- Job: the insulating body of a socket that holds a controller card upright on a circuit board and backs its spring contacts.
- Datum: board surface, at the socket's centre.
- Card: 51.6 wide, 1.6 thick; its lower edge rests 5.5 mm above the board.
- Contacts: 40 a side at 1.27 mm, bronze strip 0.25 thick and 0.6 wide. Each runs in along the board, rises 1.3 mm from the centre plane, is held up to 3 mm, then leans in to the card. The tip ends 9.3 mm up. The card bends each back by 0.15 mm.
- Insertion: about 20 N. The card first lands on the socket's top with its middle 3.7 mm behind the centre plane, then slides forward.
- Neighbour: a cell holder's face 4.7 mm behind the centre plane. The card must not drop between the two.
- Indoors, 0 to 50 °C; soldered contacts.
- 10,000 a year.

The contacts' tails lie flat on the board and, at 10,000 a year, are soldered in an oven at about 245 °C. PBT melts at about 225 °C, so I take LCP with 30% glass, in a grade for reflow soldering, injection moulded.

It is 57 x 7.2 x 10.6 mm. The 7.2 depth leaves 1.1 mm to the cell holder, less than the card's 1.6, and puts an edge of the top under the card where it lands. The card slot is 51.9 x 1.9 with a 0.6 mm lead-in, and its floor is at 5.5.

Each contact has its own channel, 0.77 mm wide and open at the top, with 0.5 mm ribs between that run from the board up and keep the card slot at 1.9. It grips the stem up to 3 mm and gives 0.4 mm behind the beam above that. The tips lie 0.25 mm behind the ribs' edges, so the card can't catch them. Outside the channels 1.65 mm of wall remains.

One long channel a side, with a roof over the tips, would be plainer but couldn't be moulded. It would be wider inside than at either mouth, by 1 mm a side under the roof, and closed at both ends, so neither a two-part mould nor a slide could free it. And with no ribs to part the contacts, only their solder joints would keep the pitch, and nothing would until these are made.

The separate channels narrow from the top down to the stems, and the tails' grooves open to the board, so a two-part mould frees both. The ribs leave each 0.6 mm contact 0.085 mm of play either way. The contacts go in from above with straight tails, which are then bent out along the board.

CAD program (FreeCAD, mm):

```python
"""Card socket."""

import FreeCAD as App
import Part
from FreeCAD import Vector

CARD_W = 51.6
CARD_T = 1.6
SOCKET_L = 57
SOCKET_W = 7.2
SOCKET_H = 10.6
SOCKET_FLOOR = 5.5
SOCKET_CORNER_R, SOCKET_LEAD_IN = 2, 0.6
CONTACTS = 40
CONTACT_PITCH = 1.27
CONTACT_T = 0.25
CONTACT_STEM = 1.3
CONTACT_ROOT, CONTACT_ROOM = 3, 0.4  # each beam is held up to its root and has room to spring back above it
CHANNEL_W = 0.77  # leaves 0.5 mm ribs, which part the contacts and guide the card

contact_xs = [(k - (CONTACTS - 1) / 2) * CONTACT_PITCH for k in range(CONTACTS)]

socket = Part.makeBox(SOCKET_L, SOCKET_W, SOCKET_H, Vector(-SOCKET_L / 2, -SOCKET_W / 2, 0))
uprights = [e for e in socket.Edges if abs(e.CenterOfMass.z - SOCKET_H / 2) < 0.01]
socket = socket.makeFillet(SOCKET_CORNER_R, uprights)

slot_l, slot_w = CARD_W + 0.3, CARD_T + 0.3
socket = socket.cut(Part.makeBox(slot_l, slot_w, SOCKET_H, Vector(-slot_l / 2, -slot_w / 2, SOCKET_FLOOR)))

mouth = [
    e for e in socket.Edges
    if e.CenterOfMass.z > SOCKET_H - 0.01
    and abs(e.CenterOfMass.x) < slot_l / 2 + 0.01
    and abs(e.CenterOfMass.y) < slot_w / 2 + 0.01
]
socket = socket.makeChamfer(SOCKET_LEAD_IN, mouth)

rim = [
    e for e in socket.Edges
    if e.CenterOfMass.z > SOCKET_H - 0.01
    and (abs(e.CenterOfMass.x) > SOCKET_L / 2 - 1 or abs(e.CenterOfMass.y) > SOCKET_W / 2 - 1)
]
socket = socket.makeFillet(0.2, rim)

# the contacts' channels, open at the top
wall = CONTACT_STEM + CONTACT_T
room = [(wall + CONTACT_ROOM, CONTACT_ROOT), (wall + CONTACT_ROOM, SOCKET_H + 1), (0, SOCKET_H + 1), (0, SOCKET_FLOOR), (CARD_T / 2, SOCKET_FLOOR), (CARD_T / 2, CONTACT_ROOT)]
outline = [(CONTACT_STEM, 0), (SOCKET_W, 0), (SOCKET_W, CONTACT_T), (wall, CONTACT_T), (wall, CONTACT_ROOT), *room, (CONTACT_STEM, CONTACT_ROOT)]
points = [Vector(-CHANNEL_W / 2, y, z) for y, z in outline]
half = Part.Face(Part.makePolygon(points + points[:1])).extrude(Vector(CHANNEL_W, 0, 0))
channel = half.fuse(half.mirror(Vector(0, 0, 0), Vector(0, 1, 0))).removeSplitter()
socket = socket.cut([channel.translated(Vector(x, 0, 0)) for x in contact_xs]).removeSplitter()

result = socket
Part.show(result)
```
